- Dust bin of a robot vacuum's rear drawer: 450 ml or more, fill level visible when out.
- Datum: robot centre, floor level, y forward.
- Bay: deck at z = 22.5; front wall y = -40; sides x = ±76.8 at y = -42, ±87.8 at y = -145.
- Inlet: 56 x 16 mm, z = 36 to 52; flap on 2.4 mm stubs at y = -45.5, z = 54.5. A 3.5 mm foam gasket, glued to the bin's front round the inlet and over the stubs' seats, bears on the bay's front wall.
- Outlet: right wall, 42 x 9.8 mm from z = 27.5, at y = -79. The blower's gasket stands 2 mm into the bay.
- Filter: 84 x 36.6 x 20 mm, inside the outlet.
- Lid: underside z = 62.7, 1.5 mm gasket; 2 mm hinge pins at y = -149.5, z = 60.2; catch at x = -54, z = 47.
- Rear panel: screws at x = ±22.5, z = 26.5, y = -156.2; its latch slides behind the bin.
- Water tank: hangs below, through a 74 mm deck slot; slides off forward, must click home.
- Loads: 4 kPa suction, 0.3 kg of water, drops.
- 100,000 a year.

Clear walls and drops call for PC, tinted, at 1.8 mm. Injection moulding brings rails, hinge and filter guides in one piece, at the price of several slides. With the inlet blocked, 4 kPa on the floor gives 0.52 x 0.004 x 99² / 1.8² = 6 MPa, which is low for PC.

The tub follows the bay, 6° wider toward the rear on each side. This helps the outlet seal: pulling the drawer about 9 mm frees the right wall from the gasket, so the foam isn't scrubbed. Inside, 159 x 99 x 37 mm gives 582 ml, and about 500 ml once the filter is in.

Ribs press the filter toward the right wall. The flap's stubs sit in closed seats, cored through the front wall.

Two rails below run in the deck's slot, and short lips on them carry the tank. Two 4 mm studs between them hold it by a click. The lid's pins snap into slanted keyholes with a springy leg, so a lid that is forced too far comes off unbroken.

CAD program (build123d, mm):

```python
"""Bin."""

from math import atan2, cos, degrees, radians, tan
from build123d import *

DRAFT = 0.6
WALL_R, THIN_R, RIB_R = 1, 0.8, 0.5  # inside corners: of full walls, of thinner ones, and at the roots of ribs
PLAY = 0.2  # between moulded faces that run
LEAD_IN = 0.3  # at the mouths of seats and screw holes
LARGE_PILOT = 2.3
LARGE_BOSS = 6.0
PIN_D = 2
FLANK_Z = 20.5
DECK_Z = FLANK_Z
DECK_TOP = 22.5
SLOT_HALF = 37
SLOT_Y = -56
INLET_HALF = 28
INLET_Z = (36, 52)
BIN_FRONT, BIN_REAR, BIN_HALF = -42.2, -145, (76, 87)
BIN_Z = DECK_TOP + PLAY
BIN_RIM = 61.7
BIN_WALL = 1.8
BIN_SLANT = degrees(atan2(BIN_HALF[1] - BIN_HALF[0], BIN_FRONT - BIN_REAR))
OUTLET_HALF, OUTLET_Z = 21, (27.5, 37.3)
OVER_TRAVEL = 0.8  # the drawer can be pushed this far past its latched place
HINGE_X = 68
HINGE_Y = BIN_REAR - 4.5
HINGE_Z = BIN_RIM - 1.5
CATCH_X, CATCH_W, CATCH_Z = -54, 12, 47
FLAP_Y, FLAP_Z, FLAP_HALF, FLAP_STUB = BIN_FRONT - 3.3, 54.5, 29.5, (2.4, 2)
FILTER = (84, 36.6, 20)
FILTER_Y = -14
BAND_SCREWS = [(x, 26.5) for x in (-22.5, 22.5)]
RAIL_X, RAIL_Y, RAIL_Z, RAIL_LIP = (31.2, 33, 35), (-140, SLOT_Y - 4), (20.1, 21.15), 12  # the tank slides on under the bin
DETENT_X, DETENT_Y, DETENT_D = 12, -95, 4  # and clicks behind two studs
BIN_STUB_D = 6
LATCH_HALF, LATCH_Z, LATCH_TRAVEL, LATCH_BACK = 15.7, (41, 61), 3, -154.5
LATCH_EAR = 3
GRIP_Z = (11.5, 32)
GRIP_BACK = -158
FAN_AT = (115, -75)
PLENUM_FACE = -33.5
FILTER_X = PLENUM_FACE - 6  # the filter's rim; its gasket bears on the bin's wall
SIDE = Plane.YZ  # sketch in (y, z), depth along x
FRONT = Plane((0, 0, 0), (1, 0, 0), (0, -1, 0))  # sketch in (x, z), depth along -y
FAR = 300


def both(*faces):
    return [f for face in faces for f in (face, face.mirror(Plane.YZ))]


def outline(*corners):
    """A face through corners (x, y) or (x, y, radius)."""
    face = Face(Wire.make_polygon([c[:2] for c in corners]))
    for x, y, r in (c for c in corners if len(c) > 2 and c[2]):
        face = face.fillet_2d(r, [face.vertices().sort_by_distance((x, y, 0))[0]])
    return face


def rect(x0, x1, y0, y1, r=0):
    return outline((x0, y0, r), (x1, y0, r), (x1, y1, r), (x0, y1, r))


def centred(w, h, r=0, x=0, y=0):
    return rect(x - w / 2, x + w / 2, y - h / 2, y + h / 2, r)


def disc(d, x=0, y=0):
    return Face(Wire.make_circle(d / 2, Plane((x, y, 0))))


def discs(d, points):
    return [disc(d, *p) for p in points]


def drafted(sketch, start, end, draft=DRAFT, on=Plane.XY):
    """Solids that have the sketch's size at start and narrow toward end."""
    solids = []
    for face in (f for s in (sketch if isinstance(sketch, list) else [sketch]) for f in s.faces()):
        solid = Solid.extrude(Pos(Z=start) * face, (0, 0, end - start))
        if draft:
            sides = [f for f in solid.faces() if abs(f.normal_at().Z) < 0.01]
            solid = solid.draft(sides, Plane((0, 0, start), z_dir=(0, 0, end - start)), draft)
        solids.append(on.location * solid)
    return solids


def pad(sketch, start, end, draft=DRAFT, on=Plane.XY):
    add(drafted(sketch, start, end, draft, on))


def pocket(sketch, start, end, draft=DRAFT, on=Plane.XY):
    add(drafted(sketch, start, end, draft, on), mode=Mode.SUBTRACT)


def inside_corners(shape, radius, where):
    """The sharp inside corners that have room for this radius on both faces; where picks them by their middles."""
    sides = {}
    for face in shape.faces():
        for edge in face.edges():
            sides.setdefault(edge, []).append((face, edge))
    corners, room = [], 1.2 * radius
    for edge, pair in sides.items():
        if edge.length > radius and where(at := edge @ 0.5):
            out = [face.normal_at(at) for face, _ in pair]
            across = [normal.cross(own % 0.5) for normal, (_, own) in zip(out, pair)]
            if across[0].dot(out[-1]) > 0.4 and all(face.distance_to(at + way * room) < room / 4 for (face, _), way in zip(pair, across)):
                corners.append(edge)
    return corners


def round_corners(builder, radius, where=lambda middle: True):
    fillet(inside_corners(builder.part, radius, where), radius)


def dished(sketch, start, end, radius=WALL_R):
    """A drafted pocket whose floor is rounded into its walls."""
    add([room.fillet(radius, room.edges().filter_by_position(Axis.Z, end - 0.01, end + 0.01)) for room in drafted(sketch, start, end)], mode=Mode.SUBTRACT)


def lead_ins(d, points, mouth, floor, on=Plane.XY):
    pocket(discs(d + 2 * LEAD_IN, points), mouth, mouth + (LEAD_IN + 0.1) * (1 if floor > mouth else -1), 45, on)


def pilots(d, points, mouth, floor, on=Plane.XY):
    """Cored holes for thread-forming screws."""
    pocket(discs(d, points), mouth, floor, DRAFT, on)
    lead_ins(d, points, mouth, floor, on)


FAN = Pos(*FAN_AT) * Rot(Z=BIN_SLANT)
FAN_SIDE = Plane(FAN * SIDE.location)


def bin_plan(more=0.0, r=6.0):
    wide = more / cos(radians(BIN_SLANT))
    run = more * tan(radians(BIN_SLANT))
    front, rear = (BIN_HALF[0] + wide - run, BIN_FRONT + more, r + more), (BIN_HALF[1] + wide + run, BIN_REAR - more, r + more)
    return outline(front, (-front[0], *front[1:]), (-rear[0], *rear[1:]), rear)


def inlet_plan(more=0.0):
    return rect(-INLET_HALF - more, INLET_HALF + more, INLET_Z[0] - more, INLET_Z[1] + more, 2 + more / 2)


def outlet_plan(more=0.0):
    return rect(-OUTLET_HALF - more, OUTLET_HALF + more, OUTLET_Z[0] - more, OUTLET_Z[1] + more, 2 + more / 2)


def bin_outlet(reach):
    """The opening in the slanted wall, cored along x."""
    return Solid.extrude(FAN_SIDE.location * Pos(Z=FILTER_X - 0.5) * outlet_plan(), (reach, 0, 0))


def hinge_keyhole():
    """The lid's pin clips into this. Its mouth leans forward and its rear leg springs, so a lid that is forced past its stop comes off unharmed."""
    mouth = Pos(HINGE_Y, HINGE_Z) * Rot(Z=-45) * centred(PIN_D - 0.3, 4, 0, 0, 2)
    return disc(PIN_D + PLAY, HINGE_Y, HINGE_Z) + [mouth, rect(HINGE_Y - 1.05, HINGE_Y + 0.1, HINGE_Z - 6.5, HINGE_Z)]


def flap_bearings(front):
    """Closed seats for the flap's stubs; they are cored through the front wall, where the gasket covers them."""
    half = (FLAP_STUB[0] + PLAY) / 2
    return drafted(both(rect(FLAP_HALF + 0.1, FLAP_HALF + FLAP_STUB[1] + 0.3, FLAP_Z - half, FLAP_Z + half)), -front, half - FLAP_Y, 0, FRONT)


floor = BIN_Z + BIN_WALL
inside = FILTER_X - FILTER[2] - 0.5
cassette = FAN * Pos(0, FILTER_Y)
guides = [cassette * f for side in (1, -1) for f in (centred(FILTER[2] + 5.4, 1.8, 0, inside + FILTER[2] / 2 + 0.9, side * (FILTER[0] / 2 + 1.2)), centred(1.8, 5, 0, inside - 0.9, side * (FILTER[0] / 2 - 0.5)))]
(inner, lip, web), (rear, front), outer, stop = RAIL_X, RAIL_Y, SLOT_HALF - 0.25, SLOT_Y - OVER_TRAVEL
with BuildPart() as tub:
    pad(bin_plan(), BIN_RIM, BIN_Z)
    pocket(outline((BIN_FRONT - 3, BIN_Z), (BIN_FRONT + 1, BIN_Z), (BIN_FRONT + 1, BIN_Z + 2.3)), -FAR, FAR, 0, SIDE)  # leads onto the deck
    rail = outline((web, front), (outer - 1, front), (outer, front - 4), (outer, rear), (web, rear))
    pad(both(rail), BIN_Z, RAIL_Z[0], 0)  # run in the deck's slot, and carry the tank on their lips
    pad(both(rect(lip, web, rear, rear + RAIL_LIP), rect(lip, web, front - RAIL_LIP, front)), *RAIL_Z, 0)
    pad(rect(2 - inner, inner - 2, stop - 1.6, stop), BIN_Z, DECK_Z + 0.5, 0)  # the drawer's stop
    pad([disc(BIN_STUB_D, 0, DETENT_Y), *both(disc(DETENT_D, DETENT_X, DETENT_Y))], BIN_Z, RAIL_Z[0])
    pad(discs(LARGE_BOSS, BAND_SCREWS), -BIN_REAR - 1, -GRIP_BACK - BIN_WALL, DRAFT, FRONT)
    pilots(LARGE_PILOT, BAND_SCREWS, -GRIP_BACK - BIN_WALL, -BIN_REAR, FRONT)
    pad(both(rect(HINGE_X - 3, HINGE_X, HINGE_Y - 2.5, BIN_REAR + 1)), BIN_RIM, HINGE_Z - 9)  # hinge lugs
    pad(both(rect(HINGE_X - 3, HINGE_X, HINGE_Y - 2.5, HINGE_Y + 0.5)), BIN_RIM, HINGE_Z + 2.8)
    pad(centred(CATCH_W - 2, 2.4, 0, CATCH_X, BIN_FRONT - 0.1), BIN_RIM, CATCH_Z)  # the lid's catch hooks under this
    pad(both(*(rect(x - 1, x + 1, LATCH_BACK + 0.1, BIN_REAR + 1) for x in (4, LATCH_HALF + LATCH_EAR / 2))), BIN_RIM, LATCH_Z[0] - LATCH_TRAVEL)  # back the latch
    round_corners(tub, RIB_R, lambda at: abs(at.Y - BIN_REAR) < 0.5 and at.Z > GRIP_Z[1])
    dished(bin_plan(-BIN_WALL), BIN_RIM, floor, THIN_R)
    pad(guides, floor, floor + 28)  # hold the filter
    pad(both(rect(FLAP_HALF + 0.2, FLAP_HALF + 4.2, FLAP_Y - 3, BIN_FRONT - 1)), floor, FLAP_Z + 3)  # bearings of the flap
    round_corners(tub, RIB_R, lambda at: BIN_REAR + 1 < at.Y < BIN_FRONT - 1 and at.Z > floor - 0.1)
    pad([cassette * centred(1, 1, 0, inside, side * (FILTER[0] / 2 - 1.6)) for side in (1, -1)], floor, floor + 26, 0)  # ribs that press it on its gasket
    add(flap_bearings(BIN_FRONT + 1), mode=Mode.SUBTRACT)
    pocket(inlet_plan(), -BIN_FRONT - 1, -BIN_FRONT + 2.5, 0, FRONT)
    add(bin_outlet(7), mode=Mode.SUBTRACT)
    add(both(*drafted(hinge_keyhole(), HINGE_X - 4, HINGE_X, 0, SIDE)), mode=Mode.SUBTRACT)

result = tub.part
```
